- Holds an encoder board square and centred behind a small motor.
- Datum: the motor's rear face and axis.
- Motor: 22 mm across; pilot 8.98 mm, 1 high; two M2 threads 7 mm either side of the axis, 4.4 deep.
- Board: 0.8 mm thick, its inner face 7.5 mm from the motor, held by two M2 x 12 screws through to the motor. Live tracks face the motor.
- A magnet holder, 7.7 mm across, spins inside at up to 9,000 rpm.
- Three 1 mm motor leads come out 7.5 mm to one side of the axis, 3.5 to 5.7 mm above it.
- The magnet's field must stay undisturbed.
- Warm, up to about 60 °C. 600 a year.

Acetal insulates the board's tracks and leaves the magnetic field alone. At 600 a year a mould isn't worth its price, so the spacer is milled from bar and its bore reamed.

The 9 mm bore does two jobs: it centres on the motor's pilot, with a 0.3 mm lead-in on that side, and leaves 0.65 mm round the spinning holder. The thickness of 7.5 mm sets the board's distance, and the M2 x 12 screws then reach 3.7 mm into the motor.

A full ring would cover the motor leads. The outline is therefore a lozenge, 12.2 mm across the middle, tapering to 2.8 mm radii round the screws. The nearest lead only just clears it. Walls are 1.6 mm at the middle, 1.7 outside the screw holes and 1.4 between these and the bore.

CAD program (build123d, mm):

```python
"""Encoder spacer."""

import math
from build123d import *

CLEAR = {1.6: 1.8, 2: 2.2, 3: 3.4}
LEAD = 0.3  # lead-in chamfer
REAR_PILOT_D = 9
PILOT_H = 1
REAR_PCD = 14
SHOULDER_OUT = 0.3
MAGNET_GAP = 0.4
HOLDER_L = 5.8
SPACER_T = PILOT_H + SHOULDER_OUT + HOLDER_L + MAGNET_GAP
SPACER_R, SPACER_END_R = 6.1, 2.8
MAX_Z = (Align.CENTER, Align.CENTER, Align.MAX)


def bore(d, depth, lead=0):
    """A flat-bottomed hole at the current locations, with a lead-in."""
    Cylinder(d / 2, depth, align=MAX_Z, mode=Mode.SUBTRACT)
    if lead:
        Cone(d / 2, d / 2 + lead, lead, align=MAX_Z, mode=Mode.SUBTRACT)


def lozenge(r, end_r, arm):
    """A two-bolt flange's outline."""
    a = math.acos((r - end_r) / arm)
    waist, tip = (r * math.cos(a), r * math.sin(a)), (arm + end_r * math.cos(a), end_r * math.sin(a))
    with BuildSketch() as outline:
        with BuildLine():
            for s in (1, -1):
                ThreePointArc((-s * waist[0], s * waist[1]), (0, s * r), (s * waist[0], s * waist[1]))
                Line((s * waist[0], s * waist[1]), (s * tip[0], s * tip[1]))
                ThreePointArc((s * tip[0], s * tip[1]), (s * (arm + end_r), 0), (s * tip[0], -s * tip[1]))
                Line((s * tip[0], -s * tip[1]), (s * waist[0], -s * waist[1]))
        make_face()
    return outline.sketch


with BuildPart() as spacer:
    extrude(lozenge(SPACER_R, SPACER_END_R, REAR_PCD / 2), amount=SPACER_T)
    with Locations((0, 0, SPACER_T)):  # sits on the motor's rear pilot
        bore(REAR_PILOT_D, SPACER_T, LEAD)
    with GridLocations(REAR_PCD, 0, 2, 1):
        Hole(CLEAR[2] / 2)

result = spacer.part
```
